- Keeps a planet and its needle cage in place endways on their pin. Six per gearbox, 6,000 a year.
- Pin: 15.99 across. From the carrier's face to the circlip there are 21.2 mm, shared by two of these and a planet 20 wide, which wants 0.2 of float in all.
- Planet: hardened, bore 22 with 0.3 chamfers, tooth roots on 32.7. The needle cage fills the space between 16 and 22.
- The sun's tips, 14.8 across, turn 24 mm from the pin's axis.
- Straight teeth, so there is hardly any thrust; rubbing at up to 1,750 rpm in grease.

What is left of the 21.2 after the planet and its float is 1.0, so each washer is 0.5 thick. That is a stock gauge of hardened spring-steel strip. Blanked from it, the washer needs no heat treatment that could warp it, and 6,000 a year pays for a compound die, which cuts hole and rim in one stroke. Tumbling takes off the burr that would otherwise scrape the planet.

The bore is 16.2, a loose 0.1 all round the pin. The outside is 26: it overlaps the planet's face by 1.7 mm beyond the bore's chamfer, covers the whole end of the cage, and stays inside the tooth roots. It passes the sun's tips with 3.6 to spare. A plain flat ring is enough, as the teeth give no thrust.

CAD program (CadQuery, mm):

```python
"""Thrust washer."""

import cadquery as cq

WASHER_D, WASHER_BORE, WASHER_T = 26, 16.2, 0.5

result = (
    cq.Workplane("XY")
    .circle(WASHER_D / 2)
    .circle(WASHER_BORE / 2)
    .extrude(WASHER_T)
)
```
